Two battery packs slide forward onto an aircraft's deck. You design the front half of their bay, up to y 0; a separate rear half continues it. Origin: body centre, top of the deck, nose to −y.

The packs weigh 1.04 kg each and are 82 mm wide, centred at x ±43.3. Their undersides run at z 4 and their fronts stop at y −63.5. Each side has a groove 2.1 mm deep, from 2.3 to 5.5 above the underside. They must stay down in a 2 g manoeuvre, 20 N each. A foam strip 56 mm long, from z 9 to 16, squeezed to 3.5 mm, pushes them back against their catches and needs a wall behind it.

Plugs stand at x ±43.3, y −61, on feet of 36 x 12 mm, with contacts 7 mm long to the rear. M4 threads for countersunk screws lie below at x ±70, y −70. Screw heads 5.5 mm across stand on the deck at y −74, for x up to ±44. Outdoor use; 150 a year.

The bay needs undercut rails, so I sinter it in PA12, where an undercut needs no slide or extra set-up.

The floor is 4 mm thick, which brings the packs to their height. Two pockets thin it to 1.2 mm where nothing bears. Rails along both sides of each pack carry lips 2.6 mm thick that reach 1.8 mm over the pack's edge; with 0.3 mm of play they run in the 3.2 mm grooves.

Across the front stands a wall 108 mm long, 12 high and 3 thick. Its rear face is at y −67, which leaves the foam its 3.5 mm. Between the corners the floor stops at y −70, 1.2 mm short of the screw heads on the deck. The corners run on to y −77, to take the countersunk screws. Openings in the floor let the plugs and their contacts through. They leave the feet 0.3 mm all round, as a sintered part can stray by that much and would jam on plugs that it met without play. The plugs begin at y −67, so the openings begin at y −67.3. The wall is cut back as far over its last 23 mm at each end, where it stands before a plug's 24 mm body, which leaves it 2.7 mm thick there. The feet end below the wall, so they need no wider cut; the cuts begin at x ±31, and the foam, which ends at x ±28, keeps its whole backing.

The model, in CadQuery:

```python
"""Pack dock."""

import cadquery as cq

HINGE_R = 140
TRAY_SCREW_X = -41
PACK_W = 82
PACK_X, DOCK_Y, TRAY_T, SLIDE_PLAY = 43.3, -67, 4, 0.3
TRAY_HALF = (87.5, 77)
RAIL_Z, RAIL_LIP = (2.6, 5.2), 1.8  # above the tray's floor
DOCK_SIZE = (24, 12, 9)  # a plug's body above the floor
DOCK_FOOT = 36
PACK_SOCKET = (20, 10, 6)
CONTACT_L = 7
CLEAR = {2: 2.2, 2.5: 2.7, 3: 3.4, 4: 4.5}
COUNTERSINK = {3: 6.8, 4: 9}
DOCK_END = -0.1

PACKS = [(-PACK_X, 0), (PACK_X, 0)]
ON_FLOOR = (True, False, False)


def pack_boxes(y, z, width, length, height):
    """A box for each pack, from y rearward and from z up."""
    return (
        cq.Workplane("XY", origin=(0, y, z))
        .pushPoints(PACKS)
        .box(width, length, height, centered=ON_FLOOR)
    )


def pack_bay():
    """The front half of the floor and rails under both packs."""
    wide, long = TRAY_HALF
    floor = (
        cq.Workplane("XY")
        .polyline([
            (-wide, -long), (-60, -long), (-54, DOCK_Y - 3), (54, DOCK_Y - 3),
            (60, -long), (wide, -long), (wide, DOCK_END), (-wide, DOCK_END),
        ])
        .close()
        .extrude(TRAY_T)
    )
    floor = floor.edges("|Z").edges("<Y").edges("<X or >X").fillet(3)
    floor = floor.edges("|Z").filter(lambda e: abs(e.Center().x) < 61).fillet(2)

    window_y = DOCK_Y - SLIDE_PLAY
    floor = floor.cut(pack_boxes(window_y, 0, DOCK_FOOT + 2 * SLIDE_PLAY, DOCK_SIZE[1] + 2 * SLIDE_PLAY, TRAY_T))
    floor = floor.cut(pack_boxes(window_y, 0, PACK_SOCKET[0], DOCK_SIZE[1] + CONTACT_L + 2 * SLIDE_PLAY, TRAY_T))
    floor = floor.cut(pack_boxes(-27 - 46 / 2, 1.2, 62, 46, TRAY_T - 1.2).edges("|Z").fillet(8))

    # rails: their lips run in the packs' grooves
    rail_l = DOCK_END - DOCK_Y
    rails = (
        cq.Workplane("XY", origin=(0, DOCK_Y, TRAY_T))
        .box(2 * wide, rail_l, RAIL_Z[1], centered=ON_FLOOR)
        .cut(pack_boxes(DOCK_Y, TRAY_T, PACK_W + 2 * SLIDE_PLAY, rail_l, RAIL_Z[0]))
        .cut(pack_boxes(DOCK_Y, TRAY_T, PACK_W - 2 * RAIL_LIP, rail_l, RAIL_Z[1]))
    )

    # the wall clears the plugs, but still backs the whole foam
    wall = (
        cq.Workplane("XY", origin=(0, DOCK_Y - 3, TRAY_T))
        .box(108, 3, 12, centered=ON_FLOOR)
        .cut(pack_boxes(DOCK_Y - SLIDE_PLAY, TRAY_T, DOCK_SIZE[0] + 2 * SLIDE_PLAY, SLIDE_PLAY, 12))
    )

    # clearance holes for ISO 10642 screws, front right and front left
    return (
        floor.union(rails)
        .union(wall)
        .copyWorkplane(cq.Workplane("XY", origin=(0, 0, TRAY_T)))
        .polarArray(HINGE_R + TRAY_SCREW_X, 225, 90, 2)
        .cskHole(CLEAR[4], COUNTERSINK[4], 90)
    )


result = pack_bay()
```
